- Job: hold a disc of wire cloth across a vacuum pump's inlet, so that dropped screws cannot reach the rotor.
- The seat is a recess in the inlet flange, 350 mm across and 5 mm deep, around a 324 mm opening. Datum: the recess floor.
- Six M3 threads in that floor, on a 340 mm circle, the first at 0°.
- The cloth disc is 332 mm across with a bound edge from 322 to 332 mm. It lies on top, permanently attached.
- The rotor turns 13 mm below the floor.
- Every bit of covered opening costs pumping speed.
- Corrosive process gas; the user takes it out for cleaning.
- Needed: 300 a year.

The cloth stops the screws, so this part only has to keep it flat and cover little of the opening. Stainless 304 sheet, 1 mm thick, resists the gas and spot-welds to the cloth.

The outline is laser-cut: a 349 mm disc with 0.5 mm of play a side in the recess. Six spokes, 3 mm wide, run from a 28 mm centre to the rim. One ring, also 3 mm wide, ties them together halfway out. Spokes, ring and centre cover about 6% of the opening.

The rim begins at 322 mm diameter, so the cloth's bound edge lies wholly on metal. Six 3.4 mm holes, in line with the spokes, take the M3 screws outside the cloth.

CAD program (CadQuery, mm):

```python
"""Inlet net."""

from math import cos, radians, sin
import cadquery as cq

NET_SCREW_CLEAR, NET_SCREW_CIRCLE, NET_SCREW_COUNT = 3.4, 340, 6
NET_D = 349
NET_T = 1
NET_RADII, NET_SLOT, NET_SPOKES, NET_SPOKE_W = (14, 89), 72, 6, 3  # the frame under the mesh


def polar(r, angle):
    return (r * cos(radians(angle)), r * sin(radians(angle)))


def net_slots():
    """The windows between two spokes."""
    half = 180 / NET_SPOKES
    wedge = (
        cq.Workplane("XY", origin=(0, NET_SPOKE_W / 2 / sin(radians(half)), 0))
        .polyline([(0, 0), polar(NET_D, 90 - half), polar(NET_D, 90 + half)])
        .close()
        .extrude(NET_T)
    )
    return [
        cq.Workplane("XY").circle(r + NET_SLOT).circle(r).extrude(NET_T).intersect(wedge)
        for r in NET_RADII
    ]


net = (
    cq.Workplane("XY")
    .circle(NET_D / 2)
    .polarArray(NET_SCREW_CIRCLE / 2, 0, 360, NET_SCREW_COUNT)
    .circle(NET_SCREW_CLEAR / 2)
    .extrude(NET_T)
)
for slot in net_slots():
    for k in range(NET_SPOKES):
        net = net.cut(slot.rotate((0, 0, 0), (0, 0, 1), k * 360 / NET_SPOKES))

result = net
```
